The throwing head of a ball launcher tilts on two stub shafts, one on each side plate. Design the stub.

1. z = 0 is the plate's outer face. The plate is 4 mm thick, with an 8 mm hole on the axis and three countersunk holes for M3 x 8 screws on a 20 mm circle, put in from the far side.
2. It runs in a bearing with a 10 mm bore, from z = 6 to z = 12. The inner ring is 13.8 mm across; nothing else of the bearing may be touched.
3. The bearing's housing, 46 mm across, faces the plate at z = 5.5.
4. One of the two stubs also holds a round magnet, 6 x 2.5 mm, on the axis with its foot at z = 12.2, for an angle sensor. Both are to be alike.
5. Each shot loads the bearing with 340 N across the axis. The head tilts through 34°.
6. 16,000 a year, used outdoors in dry weather.

Everything here but the three screw threads is round about one axis and must run true, so the stub is turned from free-cutting steel in two set-ups, on a lathe whose driven tools also drill and tap the threads, then blackened.

A 7.9 mm spigot, 3 mm long, finds the plate's hole and stays within its thickness. The 28 mm flange is 4 mm thick, which gives the three M3 threads their depth and still leaves 1.5 mm to the bearing's housing. A 13 mm shoulder then reaches z = 6, where it meets the inner ring alone.

The journal is 10 mm. With the load at the bearing's middle, 3 mm from the journal's root, bending is 340 × 3 = 1.0 N m, or about 10 MPa, so the bearing's bore sets the diameter and strength does not. The end stands at z = 13, with a chamfer to lead the bearing on. A pocket 6.1 mm wide and 0.8 mm deep centres the magnet for gluing, with its foot at z = 12.2.

The part in build123d (millimetres):

```python
"""Trunnion."""

import math
from build123d import *

MAGNET_D = 6
ANGLE_POCKET = 0.8
UPRIGHT_Y = 57.5
BEARING_D = 10
BEARING_W = 6
BLOCK_SHOULDER = -1.5
PLATE_Y, PLATE_T = 43, 4  # the squeezed ball spreads to 84 between the plates
TRUNNION_FLANGE, TRUNNION_T, TRUNNION_PCD, TRUNNION_PILOT, TRUNNION_SHOULDER = 28, 4, 20, 8, 13


def polar(r, angle, centre=(0, 0)):
    return centre[0] + r * math.cos(math.radians(angle)), centre[1] + r * math.sin(math.radians(angle))


TRUNNION_SCREWS = [polar(TRUNNION_PCD / 2, a) for a in (0, 120, 240)]
JOURNAL_Z = UPRIGHT_Y - BLOCK_SHOULDER - BEARING_W - PLATE_Y - PLATE_T
TRUNNION = [(0, -3), (TRUNNION_PILOT / 2 - 0.55, -3), (TRUNNION_PILOT / 2 - 0.05, -2.5), (TRUNNION_PILOT / 2 - 0.05, 0), (TRUNNION_FLANGE / 2 - 0.4, 0), (TRUNNION_FLANGE / 2, 0.4), (TRUNNION_FLANGE / 2, TRUNNION_T - 0.4), (TRUNNION_FLANGE / 2 - 0.4, TRUNNION_T),
            (TRUNNION_SHOULDER / 2, TRUNNION_T), (TRUNNION_SHOULDER / 2, JOURNAL_Z), (BEARING_D / 2, JOURNAL_Z), (BEARING_D / 2, JOURNAL_Z + BEARING_W + 0.4), (BEARING_D / 2 - 0.6, JOURNAL_Z + BEARING_W + 1), (0, JOURNAL_Z + BEARING_W + 1)]
TRUNNION_END = (0, *TRUNNION[-1])

with BuildPart() as trunnion:
    with BuildSketch(Plane.XZ):
        Polygon(*TRUNNION, align=None)
    revolve(axis=Axis.Z)
    with Locations(TRUNNION_SCREWS):
        Hole(1.5)
    with Locations(TRUNNION_END):
        Hole(MAGNET_D / 2 + 0.05, ANGLE_POCKET)  # for the pitch sensor's magnet

result = trunnion.part
```
